- Underside of a drone's right outer wing.
- Datum: the root, 142 mm behind its leading edge; x runs outboard, y aft.
- Planform: leading edge from y = -142 at the root to -33.5 at x = 1,030; trailing edge straight at y = 198. Depth below the chord plane 17 mm at the root, 9 at the tip.
- It meets an upper skin on the chord plane. A joint lies at x = 0 and a tip cap starts at 1,030.
- Inside: 5 mm webs at y = -48, -4, 40 and 84, and inboard of the aileron a fifth at 143.5.
- Aileron: 600 mm long about x = 701.5, hinge at y = 153. It needs 1.5 mm at each end and 8 mm ahead of the hinge.
- Servo tray: 55 × 42 mm, centred at x = 670, y = 108.6, fitted from below.
- Skin stress about 3.4 MPa, either sign. Sun, 0 to 40 °C.
- 150 a year.

A shallow open shell over a metre long suits vacuum forming: one simple tool, no undercut, and 150 pulls a year. The sheet is ABS, painted white to stay cooler in the sun.

The wall is 1.3 mm. Between the last two webs the skin is free over 54.5 mm, and such a strip buckles near 3.6 × 2,200 × (1.3/54.5)² = 4.5 MPa, above the 3.4 it carries. A 1.0 mm wall would do between the first four webs, where the skin is free over 39 mm and would buckle near 3.6 × 2,200 × (1/39)² = 5.2 MPa. Between the last two it would buckle near 3.6 × 2,200 × (1/54.5)² = 2.7 MPa, which is 0.7 too little. The further 0.3 mm adds about 80 g and lies on the inside, which keeps the outside flush with the upper skin and the tip cap. The designers of the ribs, the webs and all else bonded inside it are asked to cut those pieces back by 0.3 mm, square to the skin, to suit.

The shell is 1,029.6 mm long and stops 0.2 short of the joint and the tip cap, so the skin never holds the joint open. The trailing edge bevels down to a 0.2 mm land instead of ending in a thick step.

After forming, a router cuts the aileron's notch, from x = 400 to 1,003 and from y = 145 back. It also cuts a servo window of 56.6 × 44 mm, which leaves about 14 mm of skin ahead of the notch.

CAD program (build123d, mm):

```python
"""Starboard wing lower skin. It is drawn as the port one and then mirrored, so outboard is -x in the result."""

import functools
import math
from build123d import *

WING_Z = 307  # chord plane of the body and the wing roots
BOOM_X = 615
PANEL_X = 648
BOOM_Z, TAIL_Z = 271, 690
DIHEDRAL, FIN_LEAN = 3.7, 10
TRAILING_Y = 198
END_GAP = 0.2  # skins stop this short of the rib that carries a joint
PLY = 3  # ribs, frames and floors
BODY_WALL = 1.7
ROOT_BLEND = (230, 300)
BEVEL, BEVEL_LAND = 0.4, 0.2  # a trailing edge falls this much steeper than its skin, down to a land
PANEL, TIP_CAP, WING_WALL = 1044, 14, 1.0
BELLY_INWARD = 0.3  # the lower skin's wall grows inward by this, to 1.3, against buckling between the last two webs
WING_ROOT, WING_TIP = (-142, 28, 17), (-32, 15, 9)  # leading edge, height, depth
AILERON, AILERON_MID, AILERON_Z = 600, 701.5, 1.3
TAIL_FRONT = 898
TAIL_CHORD = 144
ELEVATOR, ELEVATOR_MID, ELEVATOR_LINK = 480, 258, 225
RUDDER, RUDDER_MID, RUDDER_LINK = 260, 252.5, 158
FLAP_CHORD = 45
FLAP_GAP = 1.5
FLAP_RIB = 12
COVE = 8
ROD = 52
LINK_BALL = 3
ARM_T = 2
SERVO, SERVO_AT = (36, 30, 10), (26, 7)  # its middle, from the link's plane and the output's axis
TRAY = (55, 42)
TRAY_X = 26.5
WING_HINGE_Y = TRAILING_Y - FLAP_CHORD
TAIL_HINGE_Y = TAIL_FRONT + TAIL_CHORD - FLAP_CHORD
SKIN_END = PANEL - TIP_CAP
BOOM = Pos(BOOM_X, 0, BOOM_Z)
WING = Pos(PANEL_X, 0, WING_Z) * Rot(0, -DIHEDRAL, 0)
FIN = BOOM * Rot(0, -90 - FIN_LEAN, 0)
TAIL = Pos(0, 0, TAIL_Z)


def steps(start, end, count):
    return [start + (end - start) * k / count for k in range(count + 1)]


def halving(test, low=0.0, high=1.0):
    """Where test turns false between low and high."""
    for _ in range(26):
        low, high = ((low + high) / 2, high) if test((low + high) / 2) else (low, (low + high) / 2)
    return low


def wing_row(x):
    return [a + (b - a) * x / PANEL for a, b in zip(WING_ROOT, WING_TIP)]


def wing_belly(x):
    return wing_row(x)[0] + WING_WALL, TRAILING_Y - 2 * WING_WALL, wing_row(x)[2] - WING_WALL, 1 / 3


def skin_point(shape, x, t, out=0.0):
    """y and z in the section at x, from leading edge (t = 0) to trailing edge (t = 1), out from the shape along its normal."""
    def on(x, t):
        front, back, high, crest = shape(x)
        lean = 1.5 - 0.5 / crest
        stretch = (1 - lean) / (1 - lean * t * t)
        return front + (back - front) * t * t, 2.6 * high * t * math.sqrt(stretch) * (1 - t * t * stretch)

    (y, z), a, b, c, d = on(x, t), on(x, t - 0.001), on(x, t + 0.001), on(x - 0.5, t), on(x + 0.5, t)
    length = math.dist(a, b)
    ny, nz = (a[1] - b[1]) / length, (b[0] - a[0]) / length
    reach = out * math.hypot(1, (d[0] - c[0]) * ny + (d[1] - c[1]) * nz)
    return y + ny * reach, z + nz * reach


def skin_curve(shape, x, out, way=1, end=1.0):
    points = [skin_point(shape, x, end * s * (1.7 - 0.7 * s), out) for s in steps(0, 1, 14)]
    return Edge.make_spline([Vector(x, y, way * z) for y, z in points], parameters=steps(0, 1, 14))


def bevel_slope(shape, x):
    (y0, z0), (y1, z1) = skin_point(shape, x, 0.999), skin_point(shape, x, 1)
    return (z0 - z1) / (y1 - y0) + BEVEL


def outer_edges(shape, x, wall, way=1):
    """The outside of a half section, and the bevel at its trailing edge."""
    curve, slope, sweep = skin_curve(shape, x, wall, way), bevel_slope(shape, x), shape(x + 0.5)[1] - shape(x - 0.5)[1]
    back = shape(x)[1] + (min(wall, BODY_WALL) * math.hypot(1, slope, slope * sweep) - BEVEL_LAND) / slope
    return [curve, Edge.make_line(curve @ 1, (x, back, way * BEVEL_LAND))]


def skin(shape, stations, wall, way=1, thicker=0, inward=0):
    """A half shell with its rim on z = 0, above (way 1) or below it. Its inside lies inward of the shape."""
    sections = []
    for x in stations:
        outboard = min(1, max(0, (abs(x) - ROOT_BLEND[0]) / (ROOT_BLEND[1] - ROOT_BLEND[0])))
        end = halving(lambda t: skin_point(shape, x, t, -inward)[1] > 0, 0.6)  # where the inside meets the rim's plane
        (outside, bevel), inside = outer_edges(shape, x, wall + thicker * outboard, way), skin_curve(shape, x, -inward, way, end)
        foot = Vector(x, (bevel @ 1).Y, 0)
        sections.append(Wire([outside, bevel, Edge.make_line(bevel @ 1, foot), Edge.make_line(foot, inside @ 1), inside, Edge.make_line(inside @ 0, outside @ 0)]))
    return Solid.make_loft(sections)


def cut_shell(shell, windows=None, holes=()):
    """A formed shell with its routed windows and drilled holes (place, diameter, length)."""
    with BuildPart() as part:
        add(shell)
        if windows:
            extrude(windows, amount=200, both=True, mode=Mode.SUBTRACT)
        if holes:
            add([Solid.make_cylinder(d / 2, length, Plane(place * Pos(0, 0, -length / 2))) for place, d, length in holes], mode=Mode.SUBTRACT)
    return part.part


MIDDLE_RIB_X = PLY / 2 + FLAP_GAP + FLAP_RIB / 2  # a rib on each side of the middle hinge
SURFACES = [  # middle, length, the link's place along it, and how far the servo is lifted and leans to lie flush
    (WING * Pos(AILERON_MID, WING_HINGE_Y, AILERON_Z) * Rot(0, 180, 0), AILERON, MIDDLE_RIB_X - LINK_BALL - ARM_T / 2, 5.1, -3.8),
    (TAIL * Pos(ELEVATOR_MID, TAIL_HINGE_Y, 0), ELEVATOR, ELEVATOR_LINK - ELEVATOR_MID, 3, -0.7),
    (FIN * Pos(RUDDER_MID, TAIL_HINGE_Y, 0), RUDDER, RUDDER_LINK - RUDDER_MID, 3, -0.7),
]


def link_place(index):
    place, _, link, _, _ = SURFACES[index]
    return place * Pos(link, 0, 0)


def servo_axis(index):
    lift = SURFACES[index][3]
    return link_place(index) * Pos(0, -math.sqrt(ROD**2 - lift**2), lift)


def tray_place(index):
    return servo_axis(index) * Rot(SURFACES[index][4], 0, 0) * Pos(TRAY_X, SERVO_AT[1], 0)


def surface_cuts(frame, indices, servo, span=False):
    """The notches for control surfaces in a skin drawn in this frame, and the servo windows on the linkage's side."""
    with BuildSketch() as windows:
        for index in indices:
            place, length = SURFACES[index][:2]
            hinge, tray = (frame.inverse() * place).position, (frame.inverse() * tray_place(index) * Pos(0, 0, SERVO[2] / 2)).position
            for s in (1, -1) if span else (1,):
                with Locations((s * hinge.X, hinge.Y - COVE)):
                    RectangleRounded(length + 2 * FLAP_GAP, 70, 1.6, align=(Align.CENTER, Align.MIN))
                if servo:
                    with Locations((s * tray.X, tray.Y)):
                        RectangleRounded(TRAY[0] + 1.6, TRAY[1] + 2, 2)
    return windows.sketch


WING_STATIONS = steps(END_GAP, SKIN_END - END_GAP, 8)


def wing_lower_cuts():
    return surface_cuts(WING, [0], True), []


@functools.cache
def make_port_wing_lower_skin():
    return cut_shell(skin(wing_belly, WING_STATIONS, WING_WALL, -1, inward=BELLY_INWARD), *wing_lower_cuts())


shape = make_port_wing_lower_skin()

with BuildPart() as part:
    add(shape)
    mirror(about=Plane.YZ, mode=Mode.REPLACE)

result = part.part
```
